You have the floor of a small outdoor robot's steel hull, 50 a year. Datum: centre line, midway between the axles, y rearward. The hull's outer faces stand at x = ±178 from y = −442 to 503, and swell at 45° to ±225 between y = −105 and 150. Frame tubes lie over x = ±151 to ±176, with M5 threads underneath at x = ±163.5, y = −400, −250, −81, 109, 250 and 440. Cross walls stand on the floor at y = ±282 and ±358. Two steel cross tubes, 50 wide and 300 long, belong to it at y = −81 and 109; they carry 18 kg, with shocks of 3 g. A brake resistor with M4 screws at x = ±116, y = −187 sheds its heat through the floor. Water must run out of every compartment. The floor comes off for service.

The load is modest: 18 kg at 3 g is 530 N, or 132 N at each end of the two cross tubes. Each end stops 13.5 mm from a frame screw, so the sheet bridges only that gap. In 2 mm sheet, 50 mm wide less the 6 mm screw hole, this gives about 61 MPa. DC01 is enough, laser-cut and left flat, since the cross tubes stiffen it. They are welded on before powder coating. Aluminium would spread the resistor's heat better, but the steel tubes could not be welded to it.

The outline follows the hull's outer faces. Twelve 6 mm holes take the M5 screws. Sixteen 5 mm drains put one toward each side of every compartment, including the pockets outside the frame tubes. Two 5.4 mm holes take clinch nuts, which pull the resistor flat on to the plate. How warm that area gets on a long descent remains to be measured.

CAD program (CadQuery, mm):

```python
"""Belly plate. It carries the battery's runners and the electrics, and cools the brake chopper."""

import math

import cadquery as cq

CLINCH = {4: (5.4, 7.9), 5: (6.4, 8.7)}  # self-clinching nuts: hole and body
SHEET = 2
FRONT_Y, REAR_Y = -444, 505
HULL_X = 176  # inner face of the hull's sides
BAY_X, BAY_FRONT, BAY_REAR = 223, -105, 150  # the hull widens round the battery
DRAINS, DRAIN_D = ((135, -420), (135, -320), (135, -200), (135, -10), (200, 20), (135, 200), (135, 320), (135, 480)), 5  # one to each side of every well in the floor
SILL = 25
SILL_X = HULL_X - SILL / 2
BATTERY_Y = 14
CROSS_OUT = 95
CROSS_Y = [BATTERY_Y + s * CROSS_OUT for s in (-1, 1)]
BELLY_Y = (-400, -250, *CROSS_Y, 250, 440)
BOXES = {"Wheel driver": (100, 62, 34), "Vehicle controller": (100, 62, 30), "Converter": (100, 62, 32), "Contactor": (60, 44, 50), "Safety relay": (60, 44, 46), "Fuse block": (100, 44, 30),
         "Brake chopper": (220, 80, 40), "Arm controller": (200, 120, 55), "Computer": (180, 110, 58), "Network switch": (100, 62, 28)}
BOX_EAR = 12
ON_BELLY = [("Brake chopper", 0, -187, 180)]  # the belly plate is its heat sink


def both_sides(half):
    """An outline that is symmetric about its second axis, from its right half."""
    return half + [(-x, y) for x, y in reversed(half)]


def box_screws(name, x, y, angle):
    """Where the two screws of a boxed unit stand."""
    reach = (BOXES[name][0] + BOX_EAR) / 2
    turn = math.radians(angle)
    return [(x + s * reach * math.cos(turn), y + s * reach * math.sin(turn)) for s in (-1, 1)]


BAY_STEP = BAY_X - HULL_X
HULL_LINE = [(HULL_X, REAR_Y - SHEET), (HULL_X, BAY_REAR + BAY_STEP), (BAY_X, BAY_REAR), (BAY_X, BAY_FRONT), (HULL_X, BAY_FRONT - BAY_STEP), (HULL_X, FRONT_Y + SHEET)]

result = (
    cq.Workplane("XY")
    .polyline(both_sides([(x + SHEET, y) for x, y in HULL_LINE]))
    .close()
    .extrude(SHEET)
    .edges("|Z")
    .fillet(3)
    .faces(">Z")
    .workplane(origin=(0, 0, 0))
    .pushPoints([(s * SILL_X, y) for s in (-1, 1) for y in BELLY_Y])
    .hole(6)
    .pushPoints(both_sides(list(DRAINS)))
    .hole(DRAIN_D)
    .pushPoints(box_screws(*ON_BELLY[0]))
    .hole(CLINCH[4][0])
)
```
